A syringe pump needs 1,500 blocks a year to carry the barrel, 6 to 32 mm outside, along X above Y 0, with its flange pushed against the X 0 face by 133 N; the datum is that face's lower middle, Z up from the plate below. M3 screws at (9, ±19.5), M4 at (30, ±31) and a 3 mm dowel at (22.5, -32) hold it from below, and the X 0 face receives a bush 10 mm across and 8 long at Z 12.5 and two 8 mm rods, 7.5 deep, at Y ±28.5, Z 11. A 12 mm clamp tube with a 14 mm foot flange 11 high, flatted 6.2 mm in front of its axis, stands at (18.75, 29); its pad presses from above with up to 10 N between Z 26.8 and 58.8, and its nut comes down to Z 38.5. A retaining bracket is screwed to the front face, Y -39, by an M4 thread 8 deep at X 9.5, Z 19.5.

One V must seat every barrel within the pad's reach. At 100 degrees, with its bottom at Z 21, the tops lie between Z 27.9 and 57.9. At 90 degrees the 32 mm barrel would reach 59.6, above the pad's highest place. The V's bottom stays 3.5 mm above the bush.

The block is 37.5 mm high, 1 mm below the clamp nut's lowest place, and is milled from 6061-T6 and black anodised. The V runs straight through and all bores enter from flat faces.

The tube comes from below. Its bore grips only the top 10 mm and is 0.5 mm wider beneath, so the press is short. A pocket with a straight front wall, 0.1 mm off the flange's flat, turns the tube to its place before the grip begins.

The largest barrel tips the block about its outer edge: 133 x 41.9 / 28.5 / 2 = 98 N on each M3 screw, even without help from the M4. The V's lips are rounded 2 mm.

The model, in FreeCAD:

```python
"""Holder. The origin is the middle of the inner face's lower edge."""

import math
import FreeCAD as App
import Part
from FreeCAD import Vector

END_X = -83
HOLDER_X, HOLDER = 74, (37.5, 78, 37.5)
BLOCK_R, V_ANGLE, V_H, LIP_R = 4, 100, 21, 2
HOLDER_TAP = (9.5, 19.5)
ACCESSORY_DEPTH = 8
ROD_D = 8
ROD_Y = 28.5
ROD_H = 11
ROD_IN_HOLDER = 8
SCREW_BUSH = (6.03, 10, 8)
LEAD_IN = 0.4
SCREW_H = 12.5
DECK_SCREWS = [(x, y) for x in (END_X - 6, HOLDER_X + 9) for y in (-19.5, 19.5)]
SEAT_SCREWS = [(x, y) for x in (-104, 104) for y in (-31, 31)]
DOWELS, DOWEL_IN = [(x, -32) for x in (-96.5, 96.5)], 4
TAP_DEPTH = {"deck": 8.5, "seat": 11.5, "rod": 9, "cover": 8.5}
DOWEL_FIT = 2.98
POST_X = HOLDER_X + HOLDER[0] / 2
POST_Y = 29
SLEEVE_D = 12
SLEEVE_FLANGE = (14, 11)
SLEEVE_GRIP = 10
SLEEVE_FLAT, FLANGE_SEAT = 6.2, (14.6, 13.6, 3.5)  # the flange's flat clocks the sleeve before the press fit begins
PITCH = {2.5: 0.45, 3: 0.5, 4: 0.7, 5: 0.8}
TAP_DRILL = {3: 2.5, 4: 3.3, 5: 4.2}
DRILL_POINT = 0.3  # a 118 degree point, as a part of the diameter


def tan(degrees):
    return math.tan(math.radians(degrees))


def turned(*points):
    """The solid of a half section (r, z) about Z."""
    corners = [Vector(r, 0, z) for r, z in points]
    section = Part.Face(Part.makePolygon(corners + corners[:1]))
    return section.revolve(Vector(0, 0, 0), Vector(0, 0, 1), 360)


def tapped(d, depth, mouth=0.3):
    """The room of a blind tapped hole that runs down from z = 0; the drill goes three pitches further."""
    r, core, end = d / 2, TAP_DRILL[d] / 2, depth + 3 * PITCH[d]
    return turned((0, 0), (r + mouth, 0), (r, -mouth), (r, -depth), (core, -depth), (core, -end), (0, -end - DRILL_POINT * 2 * core))


def reamed(d, depth):
    """The room of a flat-bottomed hole with a lead-in; the reamer stops short of its floor."""
    r, drilled = d / 2, round(d - 0.2, 1) / 2
    return turned((0, 0), (r + LEAD_IN, 0), (r, -LEAD_IN), (r, 0.5 - depth), (drilled, 0.5 - depth), (drilled, -depth), (0, -depth))


def facing(x, y, z, normal):
    return App.Placement(Vector(x, y, z), App.Rotation(Vector(0, 0, 1), Vector(*normal)))


def under(points, x0, sign):
    """Places on a block's underside, for those points that lie on its side of the pump."""
    return [facing(x - x0, y, 0, (0, 0, -1)) for x, y in points if x * sign > 0]


def flange_seat():
    """The middle of the pocket for the sleeve's flange, whose front wall lies 0.1 off the flat."""
    return POST_X - HOLDER_X, POST_Y - SLEEVE_FLAT - 0.1 + FLANGE_SEAT[1] / 2


def cut_at(shape, room, places):
    for place in places:
        shape = shape.cut(room.transformed(place.toMatrix()))
    return shape


def top_edges(shape, y):
    """The edges along X at the block's top, at y on both sides."""
    centres = [(e, e.CenterOfMass) for e in shape.Edges]
    return [e for e, c in centres if abs(c.x - length / 2) < 0.01 and abs(c.z - height) < 0.01 and abs(abs(c.y) - y) < 0.01]


length, depth, height = HOLDER
lip = (height - V_H) * tan(V_ANGLE / 2)
side = [(-depth / 2, 0), (depth / 2, 0), (depth / 2, height), (lip, height), (0, V_H), (-lip, height), (-depth / 2, height), (-depth / 2, 0)]
holder = Part.Face(Part.makePolygon([Vector(0, y, z) for y, z in side])).extrude(Vector(length, 0, 0))
holder = holder.makeFillet(BLOCK_R, top_edges(holder, depth / 2))
holder = holder.makeFillet(LIP_R, top_edges(holder, lip))

holder = cut_at(holder, reamed(SCREW_BUSH[1], SCREW_BUSH[2] + 1), [facing(0, 0, SCREW_H, (-1, 0, 0))])
holder = cut_at(holder, reamed(ROD_D, ROD_IN_HOLDER), [facing(0, y, ROD_H, (-1, 0, 0)) for y in (-ROD_Y, ROD_Y)])
holder = cut_at(holder, tapped(4, ACCESSORY_DEPTH, 0.5), [facing(HOLDER_TAP[0], -depth / 2, HOLDER_TAP[1], (0, -1, 0))])

# the sleeve comes from below and is gripped at the top
post = Vector(POST_X - HOLDER_X, POST_Y, 0)
holder = holder.cut(Part.makeCylinder(SLEEVE_D / 2, height, post))
holder = holder.cut(Part.makeCylinder(SLEEVE_D / 2 + 0.25, height - SLEEVE_GRIP, post))

seat_x, seat_y = flange_seat()
seat_length, seat_width, seat_r = FLANGE_SEAT
pocket = Part.makeBox(seat_length, seat_width, SLEEVE_FLANGE[1], Vector(seat_x - seat_length / 2, seat_y - seat_width / 2, 0))
pocket = pocket.makeFillet(seat_r, [e for e in pocket.Edges if abs(e.CenterOfMass.z - SLEEVE_FLANGE[1] / 2) < 0.01])
holder = holder.cut(pocket)

for points, room in ((DECK_SCREWS, tapped(3, TAP_DEPTH["deck"])), (SEAT_SCREWS, tapped(4, TAP_DEPTH["seat"])), (DOWELS, reamed(DOWEL_FIT, DOWEL_IN + 1))):
    holder = cut_at(holder, room, under(points, HOLDER_X, 1))

result = holder
Part.show(result)
```
